A toothed belt drives the roller brush of a washing robot, outside the brush hood's end plate, and needs a cover against water and fingers. Heights are from the brush's axis, depths from the plate's outer face. The two pulleys are 36 mm across, at heights 0 and 110 mm, and the shafts end 23 mm out. On each side a lug with an M3 thread stands at height 0 and depth 7 mm; the lugs' outer faces are 57 mm apart.

At the top it joins the motor's cover, which is 60 mm wide with 12 mm bevels. That cover's sloping front ends at height 118 mm and depth 30 mm, and its sides end on a line from height 122 mm, depth 18 mm, down to 87 mm at the plate. Both come off together for belt work. Depth is limited to 35 mm; 200 a year.

This cover only keeps water and fingers out, so 1.5 mm 5052 aluminium is enough. It is laser-cut and folded from one blank, then welded to the motor's cover and powder-coated with it, so the crew lifts off one piece and no joint is left open above the belt.

The front lies 30 mm out, in line with the motor cover's edge, which leaves 5.5 mm between its inner face and the shaft ends. The width of 60 mm puts the side walls against the lugs. The lower end closes 32 mm below the brush's axis, and its inner face is 12.5 mm clear of the pulley's rim.

Bevels of 12 mm carry on the motor cover's outline and stiffen the thin front. The open edge stays 0.7 mm off the end plate, so the cover goes on without rubbing. One 3.4 mm hole on each side takes an M3 screw into the lug.

CAD program (CadQuery, mm):

```python
"""Belt cover. Z is the height above the brush's axis. Y runs along that axis from the brush's middle, so the end plate's outer face lies at y = 388."""

from math import degrees, tan
import cadquery as cq

COVER_T = 1.5
HOOD_CORNERS = [(-90, -7), (-72, 55), (-30, 86), (30, 86), (72, 55), (90, -7)]
HOOD_Y = 385
HOOD_TOP = HOOD_CORNERS[2][1]
END_T = 3
END_OUT = HOOD_Y + END_T
COVER_X, COVER_TOP, COVER_LOW, COVER_IN, COVER_OUT, COVER_EDGE, COVER_BROW = 30, 134, -32, 200, 418, 12, 16
COVER_SCREW_Y = 395
COVER_PLAY = 0.7
CLEAR = {3: 3.4, 4: 4.5, 5: 5.5, 6: 6.6, 8: 8.4}
PAIR = (-1, 1)


def trimmed(corners, origin, inward):
    """What is left of a convex outline on the inward side of a line."""
    kept = []
    for a, b in zip(corners, corners[1:] + corners[:1]):
        p, q = (a - origin).dot(inward), (b - origin).dot(inward)
        kept += [a] * (p >= 0) + ([a + (b - a) * (p / (p - q))] if p * q < 0 else [])
    return kept


def polygon_face(corners):
    return cq.Face.makeFromWires(cq.Wire.makePolygon(corners, close=True))


def folded(facets, t, inside, beside=(), seam=None, radius=None):
    """Sheet of thickness t behind facets that look away from the point inside. Each facet is bent from the first one that it borders.
    Every other edge that it shares, also with the facets of the pieces beside it, is a seam."""
    loops = [[cq.Vector(p) for p in corners] for corners in (*facets, *beside)]
    middles = [sum(loop, cq.Vector()) / len(loop) for loop in loops]
    normals = [(loop[1] - loop[0]).cross(loop[2] - loop[1]).normalized() for loop in loops]
    normals = [n if n.dot(m - cq.Vector(inside)) > 0 else -n for n, m in zip(normals, middles)]
    own, radius, seam = range(len(facets)), radius or t, seam or t
    edges = {(i, j): both for i in own for j in range(len(loops)) if i != j and len(both := [p for p in loops[i] if p in loops[j]]) == 2}
    bends = [(min(j for j in own if (i, j) in edges), i) for i in own[1:]]
    flats, lines, solids = loops[:len(facets)], {}, []
    for (i, j), (a, b) in edges.items():
        inward = normals[i].cross(b - a).normalized()
        inward = inward if inward.dot(middles[i] - a) > 0 else -inward
        ridge, lean = normals[i].dot(middles[j] - a) < 0, tan(normals[i].getAngle(normals[j]) / 2)
        back = (radius + t * ridge) * lean if (i, j) in bends or (j, i) in bends else t * lean + 0.1 if j in own else seam * lean
        flats[i], lines[i, j] = trimmed(flats[i], a + inward * back, inward), (a + inward * back, inward, ridge)
    for i, j in bends:
        (a, b), (start, _, ridge) = edges[i, j], lines[i, j]
        along = (b - a).normalized()
        spans = [[(p - a).dot(along) for p in flats[m] if abs((p - lines[m, n][0]).dot(lines[m, n][1])) < 1e-6] for m, n in ((i, j), (j, i))]
        relief = [t / 2 * (sum(end in loops[k] for k in own) > 2) for end in (a, b)]
        p, q = start + along * (max(map(min, spans)) + relief[0]), start + along * (min(map(max, spans)) - relief[1])
        edge = polygon_face([p, q, q - normals[i] * t, p - normals[i] * t])
        pivot = p + normals[i] * (-radius - t if ridge else radius)
        angle = degrees(normals[i].getAngle(normals[j]))
        solids.append(cq.Solid.revolve(edge, angle, pivot, pivot + normals[i].cross(normals[j])))
    solids += [cq.Solid.extrudeLinear(polygon_face(flat), normal * -t) for flat, normal in zip(flats, normals)]
    return solids[0].fuse(*solids[1:]).clean()


def mirrored(corners, x=1, y=1):
    return [(x * p[0], y * p[1], p[2]) for p in corners]


def lengthwise(corners):
    """A facet from its corners on the +X side."""
    return corners + mirrored(corners[::-1], x=-1)


def cover_facets():
    """The outside of the chamfered L over motor and belt: the facets of the motor cover, and of the belt cover."""
    flat, half, foot, back = COVER_X - COVER_EDGE, COVER_BROW / 2, HOOD_TOP + COVER_PLAY, END_OUT + COVER_PLAY
    top, face = (flat, COVER_OUT - COVER_BROW, COVER_TOP), (flat, COVER_OUT, COVER_TOP - COVER_BROW)
    peak, corner, crook = (flat + half, COVER_OUT - half, COVER_TOP - half), (COVER_X, COVER_OUT - COVER_EDGE, COVER_TOP - COVER_EDGE), (COVER_X, back, foot)
    ridge, eave = (flat, COVER_IN, COVER_TOP), (COVER_X, COVER_IN, COVER_TOP - COVER_EDGE)
    toe, heel = (flat, COVER_OUT, COVER_LOW), (flat, back, COVER_LOW)
    ankle, calf = (COVER_X, COVER_OUT - COVER_EDGE, COVER_LOW + COVER_EDGE), (COVER_X, back, COVER_LOW + COVER_EDGE)
    sides = lambda *facets: [mirrored(f, x=s) for f in facets for s in PAIR]
    motor = [lengthwise([ridge, top]), *sides([ridge, top, peak, corner, eave], [eave, corner, crook, (COVER_X, COVER_IN, foot)]), lengthwise([top, peak, face])]
    belt = [lengthwise([face, toe]), lengthwise([toe, heel]), *sides([toe, heel, calf, ankle], [face, peak, corner, ankle, toe])]
    return motor, belt[:2] + belt[4:] + sides([corner, crook, calf, ankle]) + belt[2:4]


motor, belt = cover_facets()
screw_hole = (
    cq.Workplane("YZ", origin=(0, COVER_SCREW_Y, 0))
    .circle(CLEAR[3] / 2)
    .extrude(2 * COVER_X, both=True)
)

result = cq.Workplane(obj=folded(belt, COVER_T, (0, END_OUT, HOOD_TOP), motor)).cut(screw_hole)
```
